A robot's lift motor stands upright in a window of the mast's foot and drives a belt below it. This part carries the motor from under the foot and lets it slide to tension the belt. Datum: the motor's axis, at the foot's underside.

- Motor flange: 80 mm square, 8 mm thick, pilot 70 mm. Four M6 × 16 screws come from above on a 90 mm circle, at 45 degrees. The shaft points down.
- Foot: 15 mm thick. Its window reaches x = ±44, y = ±41 and allows ±3 mm of sliding along x.
- M8 × 25 screws with 1.6 mm washers come down through slots in the foot. Slots fit at (59, -28), (26, 57) and (-26, 57).
- A beam lies 12 mm below the foot.
- Countersunk M8 deck screw at (71, 60), with the deck's metal round it; M10 screws at (-33, 84) and (29, 84).
- Belt pull up to about 350 N, besides its pretension.
- 100 a year.

There are only 12 mm between foot and beam, so the part is a flat plate, 10 mm thick. That leaves 2 mm of air. It also holds the threads: the M6 screws reach 8 mm in and the M8 screws 8.4 mm, and neither comes out below. S235 gives strong threads at that depth, and zinc plating keeps the sliding face from rusting to the foot.

A 70.3 mm hole centres the motor's pilot and lets the shaft through. The three M8 threads lie outside the window on two sides. On the other two the plate stops at 43 mm, just past the motor's flange.

The corner towards the deck screw is cut off on a slant that passes 26 mm from the screw's centre, so the deck keeps metal round it. The outline is laser-cut with 5 mm corners, and the threads are tapped in a jig.

The model, in CadQuery:

```python
"""Motor plate. Origin on the motor's flange."""

import cadquery as cq

LIFT_MOTOR_PILOT = 70
LIFT_MOTOR_PCD = 90
MOTOR_PLATE_T = 10
MOTOR_PLATE_PLAN = [(-43, -43), (70, -43), (70, -14), (40, 69), (-43, 69)]
LIFT_MOTOR_SCREW_D = 6
MOTOR_PLATE_SCREW_D = 8
MOTOR_PLATE_SCREWS = [(59, -28), (26, 57), (-26, 57)]

result = (
    cq.Workplane("XY")
    .polyline(MOTOR_PLATE_PLAN)
    .close()
    .extrude(-MOTOR_PLATE_T)
    .edges("|Z")
    .fillet(5)
    .faces(">Z")
    .workplane(origin=(0, 0, 0))
    .hole(LIFT_MOTOR_PILOT + 0.3)
    .pushPoints(MOTOR_PLATE_SCREWS)
    .hole(MOTOR_PLATE_SCREW_D)
    .polarArray(LIFT_MOTOR_PCD / 2, 45, 360, 4)
    .hole(LIFT_MOTOR_SCREW_D)
)
```
